A sealed outdoor box with a 400 V meter inside needs a cover through which the display can be read in rain and at -20 to +40 °C. Taking the middle of the joint as datum, the tub below offers an 86 x 180 mm rim with 10.5 mm corners, M4 threads 8 mm deep at (±32.5, ±79.5) for screws 12 mm long under an 8 mm head, and a tongue 1.2 wide and 1.2 high, 2.3 mm inside the edge and passing 6.7 mm inside the screws' centres, which must squeeze a gasket 1.6 wide and 2.4 high by a quarter. The meter's face, 72 x 45 mm, lies at z = 17.5, its keys reach z = 18.5, a 0.5 mm film is bonded inside round the view, and nothing may stand above z = 35; 10,000 covers are made a year.

Making the whole cover of clear PC V0 saves a separate window and its seal. It is injection moulded, with a wide gate on the rim, so that the view stays unmarked.

The inner ceiling is at z = 19, which clears the keys by 0.5 mm. With a 3 mm wall the top is at 22.

The gasket should end at 1.8 mm, and the tongue takes 1.2, so the groove is 3 mm deep. At 2 mm wide it has 2 x 3 - 1.2 x 1.2 = 4.56 mm² for 3.84 mm² of rubber, which can therefore yield sideways and let the rims meet.

The screws sink into four corner wells, 12.5 mm wide, outside the groove. Their floors are 4.5 mm thick, so a 12 mm screw enters the thread by 7.5 mm and its head lies well below the top. Outside, the upper edge is rounded to 3 mm.

The model, in CadQuery:

```python
"""Cover. z runs up from the tub's underside, so the middle of the joint, the brief's datum, is at z = 60."""

from math import radians, tan
import cadquery as cq

DRAFT, BOX_DRAFT = 0.5, 1
BOX_W, BOX_L, BOX_H, CORNER_R, EDGE_R = 86, 180, 82, 10.5, 3
BOX_WALL, RIM_W, RIM_H, BOX_SPLIT, ROOM_R = 3, 4.6, 5, 60, 1.5
WELL_D, WELL_R, TOWER_D, WELL_FLOOR = 12.5, 5.5, 18, 4.5
GROOVE_W = 2
GROOVE_H = 3
CORNERS = [(sx * (BOX_W / 2 - CORNER_R), sy * (BOX_L / 2 - CORNER_R)) for sx in (-1, 1) for sy in (-1, 1)]


def lean(height, draft=DRAFT):
    """What a drafted feature loses across, over its height."""
    return 2 * abs(height) * tan(radians(draft))


def block(width, length, wide_z, narrow_z, radius, draft=DRAFT):
    """A drafted block, sized at its wide end."""
    outline = cq.Sketch().rect(width, length).vertices().fillet(radius).reset()
    return (
        cq.Workplane("XY", origin=(0, 0, wide_z))
        .placeSketch(outline)
        .extrude(narrow_z - wide_z, taper=draft)
    )


def seal_line(inset):
    """The box's outline, set in, and led inside the four screws."""
    tower = TOWER_D / 2 - RIM_W + inset
    notch = 2 * (CORNER_R + tower)
    return (
        cq.Sketch()
        .rect(BOX_W - 2 * inset, BOX_L - 2 * inset)
        .rarray(BOX_W, BOX_L, 2, 2)
        .rect(notch, notch, mode="s")
        .reset()
        .vertices("not (<X or >X or <Y or >Y)")
        .fillet(tower)
        .reset()
        .vertices("<X or >X or <Y or >Y")
        .fillet(ROOM_R + RIM_W - inset)
        .reset()
    )


def seal_band(width, height):
    joint = cq.Workplane("XY", origin=(0, 0, BOX_SPLIT))
    outer = joint.placeSketch(seal_line((RIM_W - width) / 2)).extrude(height)
    inner = joint.placeSketch(seal_line((RIM_W + width) / 2)).extrude(height, combine=False)
    return outer.cut(inner)


def box_room(floor_z):
    """The inside of tub or cover, from the joint to its floor."""
    height = floor_z - BOX_SPLIT
    floor = seal_line(RIM_W + lean(height, BOX_DRAFT) / 2)
    return (
        cq.Workplane("XY", origin=(0, 0, BOX_SPLIT))
        .placeSketch(seal_line(RIM_W), floor.moved(cq.Location(cq.Vector(0, 0, height))))
        .loft(ruled=True)
    )


def box_half(outer_z, way):
    """What tub and cover share: a drafted shell with a wider rim."""
    step = RIM_W - BOX_WALL
    return (
        block(BOX_W - 2 * step, BOX_L - 2 * step, BOX_SPLIT, outer_z, CORNER_R - step, BOX_DRAFT)
        .faces(">Z" if way > 0 else "<Z")
        .edges()
        .fillet(EDGE_R)
        .union(block(BOX_W, BOX_L, BOX_SPLIT, BOX_SPLIT + way * RIM_H, CORNER_R, BOX_DRAFT))
        .cut(box_room(outer_z - way * BOX_WALL))
    )


cover = box_half(BOX_H, 1).cut(seal_band(GROOVE_W, GROOVE_H))

well = block(WELL_D, WELL_D, BOX_H, BOX_SPLIT + WELL_FLOOR, WELL_R)
for x, y in CORNERS:
    cover = cover.cut(well.translate((x, y, 0)))

screw_holes = (
    cq.Workplane("XY", origin=(0, 0, BOX_SPLIT))
    .pushPoints(CORNERS)
    .circle(4.5 / 2)
    .extrude(BOX_H - BOX_SPLIT)
)
cover = cover.cut(screw_holes)

result = cover
```
